Dummy hydraulic cylinders make our toy excavator's arm convincing. They follow the arm and carry nothing but a child's fingers. You have the barrel; one shape serves three places, so 150,000 a year.

Measure along the axis from the foot pin:

- Foot: a separate ABS piece whose 5.7 mm plug fills the barrel from 6 to 9 mm. It stays there for good.
- Rod: 4 mm thick. Its tip travels between 11.7 and 51.4 mm, and it should leave the mouth without visible wobble. A 6 mm collar on the rod comes as near as 71 mm.
- Pipe: lies along one side, on feet 3.9 mm from the axis, and ends at 54.6 mm. Its two 1.5 mm pegs enter radially at 14.5 and 53.5 mm.

Dry sand will get at it. It has to be black without paint.

With no pressure inside, the barrel is only a guide and a shape, so black ABS is enough, and foot and pipe can be cemented to it.

The outside is 7.8 mm thick, which puts the surface under the pipe's feet. It runs from 6 to 62.5 mm, well short of the rod's collar. Two 8.8 mm rings beyond the pipe's end suggest a screwed head.

The bore guides the rod only over the last 3 mm, at 4.2 mm. Behind that it widens from 4.6 mm to 5.8 mm at the foot. The taper lets a long core pull out and leaves stray sand some room. A second core from the mouth forms the guide. At full reach the rod still overlaps the barrel by 11 mm, so it cannot drop out.

The plug seat is 5.8 mm, with a 0.1 mm cement gap. Two 1.6 mm side holes take the pipe's pegs. The thinnest wall, at the foot, is 1 mm.

The part in CadQuery (millimetres):

```python
"""Barrel."""

import cadquery as cq

PLAY = 0.2
BARREL, BARREL_START, BARREL_END, PLUG, PLUG_END, RAM_ROD = 7.8, 6, 62.5, 5.8, 9, 4
PIPE_PEGS = (14.5, 53.5)
BARREL_BORE = [(BARREL_START, PLUG), (PLUG_END, PLUG), (BARREL_END - 3, RAM_ROD + 0.6), (BARREL_END - 3, RAM_ROD + PLAY), (BARREL_END, RAM_ROD + PLAY)]


def turned(profile):
    """A round body: (distance from the foot pin, diameter) along X."""
    points = [(profile[0][0], 0), *((x, d / 2) for x, d in profile), (profile[-1][0], 0)]
    return cq.Workplane("XY").polyline(points).close().revolve(360, (0, 0, 0), (1, 0, 0))


end, collar = BARREL_END, BARREL + 1
barrel = turned([(BARREL_START, BARREL), (end - 7.5, BARREL), (end - 7, collar), (end - 5.5, collar), (end - 5, BARREL), (end - 3.5, BARREL), (end - 3, collar), (end - 0.6, collar), (end, BARREL - 0.4)])
barrel = barrel.cut(turned(BARREL_BORE))
pegs = cq.Workplane("XZ").pushPoints([(x, 0) for x in PIPE_PEGS]).circle(1.6 / 2).extrude(-6)
barrel = barrel.cut(pegs)

result = barrel
```
